This wheel turns an axis of a surveying instrument at 90 degrees a second while its motor runs at 1,200 rpm. The motor carries a hardened steel worm: single start, right hand, module 0.6, pitch diameter 10 mm, its axis 29.04 mm from the wheel's. A spring keeps the two in mesh. The wheel sits on a 26 mm hub, between two friction discs that are 42 mm outside and leave 5 mm for it. It must slip between them at no more than 0.5 N m when someone turns the instrument by hand. It runs in grease, from -20 to 50 °C, and 3,000 are needed a year.

1,200 rpm is 7,200 degrees a second, so 90 at the axis takes 80 teeth. That gives a pitch diameter of 48.1 mm and a tip diameter of 49.3. The roots lie at 46.6 mm, outside the 42 mm discs, which therefore bear on plain flat faces.

Phosphor bronze runs well against a hardened steel worm. The blank is turned and the teeth are hobbed at the worm's lead angle, 3.4 degrees. There is no throat, so the wheel needs no exact place along its axis, but contact is small and it must be run in. The slip torque puts 0.5 / 0.024 = 21 N on the teeth, about 19 MPa at the root of one 5 mm tooth if it bears at its tip. Teeth are thinned by 0.04 mm for backlash. The 26.05 mm bore turns freely on the hub.

The model, in CadQuery:

```python
"""Worm wheel."""

import math
import cadquery as cq


def tan(angle):
    return math.tan(math.radians(angle))


def polar(radius, angle):
    return radius * math.cos(math.radians(angle)), radius * math.sin(math.radians(angle))


CLUTCH_D = 26
WHEEL_W = 5
MODULE, TEETH, WORM_D, BACKLASH = 0.6, 80, 10, 0.04
HELIX = math.degrees(math.asin(MODULE / WORM_D))
WORM_LEAD = math.pi * MODULE / math.cos(math.radians(HELIX))
WHEEL_D = TEETH * WORM_LEAD / math.pi

pitch, base = WHEEL_D / 2, WHEEL_D / 2 * math.cos(math.radians(20))
involute = lambda r: math.tan(math.acos(base / r)) - math.acos(base / r)
half = lambda r: math.degrees((WORM_LEAD - 2 * BACKLASH) / 4 / pitch + involute(pitch) - involute(r))
radii = (pitch - 1.25 * MODULE, pitch, pitch + MODULE)
twist = math.degrees(WHEEL_W / 2 * tan(HELIX) / pitch)


def teeth(z, turn):
    outline = cq.Workplane("XY", origin=(0, 0, z))
    for k in range(TEETH):
        at = turn + 360 * k / TEETH
        rising, falling = ([polar(r, at + side * half(r)) for r in radii] for side in (-1, 1))
        outline = outline.lineTo(*rising[0]) if k else outline.moveTo(*rising[0])
        outline = (
            outline.threePointArc(rising[1], rising[2])
            .lineTo(*falling[2])
            .threePointArc(falling[1], falling[0])
        )
    return outline.close().val()


wheel = cq.Solid.makeLoft([teeth(-WHEEL_W / 2, -twist), teeth(WHEEL_W / 2, twist)], True)
bore = cq.Workplane("XY").circle((CLUTCH_D + 0.05) / 2).extrude(WHEEL_W, both=True)

result = cq.Workplane(obj=wheel).cut(bore)
```
